Between an actuator's motor and its electronics cap we need a part that closes the motor, centres the cap and carries the holding brake. Datum: the motor housing's rear face, with distances to the rear.

Motor housing and cap are both 92 mm across with 70 mm bores. Three long M3 screws tie them together on a 77 mm circle, at 60°, 180° and 300°. The motor's winding ends 4.8 mm ahead of the datum. A lock nut on the shaft, 15 mm over its corners, reaches to 2.2 mm behind it.

The brake gives 1.5 N·m. Its 46 mm flange must bear 3 mm behind the datum, with three M3 screws on a 40 mm circle at the tie screws' angles; they reach 5 mm past the flange. The motor's leads must pass with their plugs on, 15 × 7 mm with round ends. Make 240 a year.

One turned disc of 6061-T6 does all three jobs. A 7 mm band of 92 mm lies between housing and cap, and a 2 mm pilot of 69.94 mm on each side centres both. The front pilot stays 2.8 mm clear of the winding.

To bring the brake's face to 3 mm, the rear is recessed, 66 mm across. That leaves a 5 mm web, just the length that the brake's M3 screws reach. The torque loads each of them with only 1.5 / (3 × 0.02) = 25 N.

An 18 mm hole at the centre clears the lock nut by 1.5 mm all round. The plugs pass a slot of 16 × 8 mm, 28 mm from the axis. It fits between the brake's flange, which ends at 23 mm, and the recess's wall at 33 mm. The ties pass three 3.4 mm holes outside the pilots.

CAD program (FreeCAD, mm):

```python
"""Brake plate. The red band: it closes the motor, carries the brake and centres the end cap.

z is the shaft's axis and points forward; the datum, the motor housing's rear face, lies at z = -341."""

import math

import FreeCAD as App
import Part
from FreeCAD import Vector

RUN = 0.06  # running play, off the shaft
LEAD_IN = 0.5
CLEAR = {3: 3.4, 4: 4.5, 5: 5.5, 6: 6.6, 8: 9, 10: 10.5}
MOTOR_D = 92
BAND_FROM = -341
BAND_TO = -348
TIE_PCD = 77
TIE_ANGLES = (60, 180, 300)
STATOR_D = 70
PILOT_H, BAND_RECESS, BRAKE_Z, BAND_HOLE = 2, 66, -344, 18
WIRE_SLOT, WIRE_X = (16, 8), 28  # the motor's plugs pass it
BRAKE_PCD = 40
BRAKE_ANGLES = (60, 180, 300)


def sin(a):
    return math.sin(math.radians(a))


def cos(a):
    return math.cos(math.radians(a))


def polar(r, angles):
    return [(r * cos(a), r * sin(a)) for a in angles]


def broken(profile):
    """A half section of (r, z) and (r, z, chamfer), with its chamfers worked in."""
    out = []
    for k, p in enumerate(profile):
        if len(p) == 2:
            out.append(p)
            continue
        for q in (profile[k - 1], profile[(k + 1) % len(profile)]):
            share = p[2] / math.dist(p[:2], q[:2])
            out.append((p[0] + (q[0] - p[0]) * share, p[1] + (q[1] - p[1]) * share))
    return out


def half_section(profile):
    points = [Vector(r, 0, z) for r, z in broken(profile)]
    return Part.Face(Part.makePolygon(points + points[:1]))


TIES = polar(TIE_PCD / 2, TIE_ANGLES)
BRAKE_SCREWS = polar(BRAKE_PCD / 2, BRAKE_ANGLES)
PILOT = STATOR_D - RUN
BAND_PROFILE = [
    (BAND_HOLE / 2, BAND_FROM + PILOT_H), (PILOT / 2, BAND_FROM + PILOT_H, LEAD_IN), (PILOT / 2, BAND_FROM), (MOTOR_D / 2, BAND_FROM, 0.3), (MOTOR_D / 2, BAND_TO, 0.3), (PILOT / 2, BAND_TO),
    (PILOT / 2, BAND_TO - PILOT_H, LEAD_IN), (BAND_RECESS / 2, BAND_TO - PILOT_H), (BAND_RECESS / 2, BRAKE_Z), (BAND_HOLE / 2, BRAKE_Z)]


def wire_slot():
    r = WIRE_SLOT[1] / 2
    end = WIRE_SLOT[0] / 2
    y = end - r
    a, b = Vector(WIRE_X + r, -y, 0), Vector(WIRE_X + r, y, 0)
    c, d = Vector(WIRE_X - r, y, 0), Vector(WIRE_X - r, -y, 0)
    return Part.Face(Part.Wire([
        Part.LineSegment(a, b).toShape(),
        Part.Arc(b, Vector(WIRE_X, end, 0), c).toShape(),
        Part.LineSegment(c, d).toShape(),
        Part.Arc(d, Vector(WIRE_X, -end, 0), a).toShape(),
    ]))


plate = half_section(BAND_PROFILE).revolve(Vector(0, 0, 0), Vector(0, 0, 1), 360)
bottom = BAND_TO - PILOT_H - 1
height = BAND_FROM + PILOT_H + 1 - bottom
for d, holes in ((CLEAR[3], TIES), (3, BRAKE_SCREWS)):
    for x, y in holes:
        plate = plate.cut(Part.makeCylinder(d / 2, height, Vector(x, y, bottom)))
plate = plate.cut(wire_slot().extrude(Vector(0, 0, BRAKE_Z)))

result = plate
Part.show(result)
```
